- Closes a crawler's wheel arm and carries its outer pivot and outer axle bearing. 80 a year; grease inside, drips outside.
- Datum: x from pivot to wheel; z outward, arm face at 59.
- Arm: 30 mm high at the pivot, 44.4 mm round at the axle (x 60.1), with a 42.2 mm bore 1.3 deep there. 3 mm pins (11.9, ±12.3) pass through; M2.5 threads (-11.3, ±11.7), (41, ±14.6). Flange sealant closes the flat joint at z 59.
- Pivot bush: 14 mm bore, z 61.2 to 64.2, flange 22, O-ring 22 x 1.5 round it. A 9.6 mm spacer turns inside.
- Idler pin, x 26.45: 4 mm, ends at z 60.5.
- Gear tips: 40 mm at the axle, 30.4 at the idler, 25.6 at the pivot; all end by z 59.
- Axle: bearing 8 x 16 x 5 from z 59, 510 N radial, no thrust allowed; then shaft seal 10 x 14 x 3.
- Wheel face: z 62, hollow 38.5 mm wide to z 68.

The wheel runs at z 62, so the plate can only be 2.5 mm thick, to z 61.5. What needs more depth stands up where there is room. A 21 mm boss reaches into the wheel's hollow, to z 67.5, and holds bearing and seal. A 13.96 mm trunnion enters the pivot bush and is bored 10 mm for the turning spacer.

The bearing must line up with its partner in the arm. A 42.18 mm spigot centres this end in the arm's bore. It is only 0.8 mm thick, to pass round the 40 mm gear, and is cut away over 18 mm where the idler's teeth come through.

The bearing's seat is 16.01 mm wide and 0.25 mm deeper than the bearing, so it slides and takes no thrust. A blind hole steadies the free end of the idler's pin.

It is milled from 6061 on both sides, with spigot, bearing seat and pin holes cut in one set-up so that they stay in line.

CAD program (CadQuery, mm):

```python
"""Arm cover."""

import cadquery as cq

MODULE = 0.8
MESH_PLAY = 0.05
PIVOT_TEETH, IDLER_TEETH, AXLE_TEETH = 30, 36, 48  # 1.6:1 in each arm
IDLER_X = MODULE * (PIVOT_TEETH + IDLER_TEETH) / 2 + MESH_PLAY
ARM_LONG = IDLER_X + MODULE * (IDLER_TEETH + AXLE_TEETH) / 2 + MESH_PLAY
PIN_D = 4
DOWEL_D = 3
BIG_BEARING = (8, 16, 5)
PIN_SLIP = 0.02
ARM_FLOOR = 53
ARM_SEAM = 59
ARM_OUT = 61.5
SEAL_OUT = 67.5
ARM_TAIL, ARM_WAIST, ARM_END_D = 15, (47, 18.7), 44.4
AXLE_FLOAT = 0.25
SEAT_SLIP = 0.01
SPIGOT_D, SPIGOT_BORE, SPIGOT_LONG, SPIGOT_PLAY = 42.2, 40.6, 1.2, 0.02  # centres the cover's round end in the arm
PIVOT_BUSH = (14, 16, 3)
TRUNNION_PLAY = 0.04
STOP_PINS = [(11.9, 12.3), (11.9, -12.3)]
ARM_SCREWS = [(x, s * y) for x, y in ((-11.3, 11.7), (41, 14.6)) for s in (1, -1)]
CLEARANCE = {1.6: 1.8, 2: 2.2, 2.5: 2.7, 3: 3.4, 4: 4.5}
SUNK_HEAD = 2.24


def disc(d, start, end, x=0):
    """A round piece between two levels."""
    return cq.Workplane("XY", origin=(x, 0, start)).circle(d / 2).extrude(end - start)


def arm_plate():
    x, y = ARM_WAIST
    end_x, end_y = x + 4, ARM_TAIL + (y - ARM_TAIL) * (x + 4) / x
    half = [(-ARM_TAIL, ARM_TAIL), (0, ARM_TAIL), (end_x, end_y)]
    outline = (
        cq.Sketch()
        .polygon(half + [(px, -py) for px, py in reversed(half)] + half[:1])
        .vertices("<X")
        .fillet(1)
        .reset()
        .vertices(cq.selectors.BoxSelector((-1, -20, -1), (1, 20, 1)))
        .fillet(20)
        .reset()
    )
    return (
        cq.Workplane("XY", origin=(0, 0, ARM_SEAM))
        .placeSketch(outline)
        .extrude(ARM_OUT - ARM_SEAM)
        .union(disc(ARM_END_D, ARM_SEAM, ARM_OUT, ARM_LONG))
        .edges("|Z")
        .filter(lambda e: abs(e.Center().x - x) < 3)
        .fillet(5.2)
        .faces(">Z")
        .edges()
        .chamfer(0.8)
    )


SEAL_BOSS_D = 21
TRUNNION_D = PIVOT_BUSH[0] - TRUNNION_PLAY
TRUNNION_BORE = 10
IDLER_PIN_LONG = 10
ARM_PIN_DEEP = 2.5
BUSH_RECESS, BUSH_RECESS_D, SEAL_D, SPIGOT_GAP = 0.4, 25.8, 14, 18
TRUNNION_END, FLOAT_END = ARM_OUT - BUSH_RECESS + PIVOT_BUSH[2], ARM_SEAM + BIG_BEARING[2] + AXLE_FLOAT

spigot = (
    cq.Workplane("XY", origin=(ARM_LONG, 0, ARM_SEAM - SPIGOT_LONG))
    .circle((SPIGOT_D - SPIGOT_PLAY) / 2)
    .circle(SPIGOT_BORE / 2)
    .extrude(SPIGOT_LONG)
    .cut(
        cq.Workplane("XY", origin=(0, 0, ARM_SEAM - SPIGOT_LONG))
        .rect(2 * ARM_LONG, SPIGOT_GAP)
        .extrude(SPIGOT_LONG)
    )  # open toward the idler
)
trunnion = disc(TRUNNION_D, ARM_OUT - BUSH_RECESS, TRUNNION_END).faces(">Z").edges().chamfer(0.4)

# the seats of the axle's bearing and seal
bearing_r = (BIG_BEARING[1] + SEAT_SLIP) / 2
axle_bore = (
    cq.Workplane("XZ", origin=(ARM_LONG, 0, 0))
    .polyline([
        (0, ARM_SEAM),
        (bearing_r + 0.3, ARM_SEAM),
        (bearing_r, ARM_SEAM + 0.3),
        (bearing_r, FLOAT_END),
        (SEAL_D / 2, FLOAT_END),
        (SEAL_D / 2, SEAL_OUT),
        (0, SEAL_OUT),
    ])
    .close()
    .revolve(360, (0, 0, 0), (0, 1, 0))
)

cover = (
    arm_plate()
    .union(disc(SEAL_BOSS_D, ARM_OUT, SEAL_OUT, ARM_LONG))
    .union(spigot)
    .cut(disc(BUSH_RECESS_D, ARM_OUT - BUSH_RECESS, ARM_OUT))  # for the bush's flange and the O-ring
    .union(trunnion)
    .cut(disc(TRUNNION_BORE, ARM_SEAM, TRUNNION_END))
    .cut(disc(MODULE * (PIVOT_TEETH + 2) + 1, ARM_SEAM, ARM_SEAM + 0.3))  # for the pivot gear's end play
    .cut(disc(PIN_D + 0.05, ARM_SEAM, ARM_FLOOR - ARM_PIN_DEEP + IDLER_PIN_LONG + 0.2, IDLER_X))  # carries the end of the idler's pin
    .cut(axle_bore)
)

# stop pins, reamed from the seam
pin_hole = DOWEL_D + PIN_SLIP
cover = (
    cover.copyWorkplane(cq.Workplane(cq.Plane(origin=(0, 0, ARM_SEAM), xDir=(1, 0, 0), normal=(0, 0, -1))))
    .pushPoints(STOP_PINS)
    .cskHole(pin_hole, pin_hole + 0.5, 90, depth=ARM_OUT - ARM_SEAM)
)

# countersunk screws, from outside
cover = (
    cover.copyWorkplane(cq.Workplane("XY", origin=(0, 0, ARM_OUT)))
    .pushPoints(ARM_SCREWS)
    .cskHole(CLEARANCE[2.5], SUNK_HEAD * 2.5, 90, depth=ARM_OUT - ARM_SEAM)
)

result = cover
```
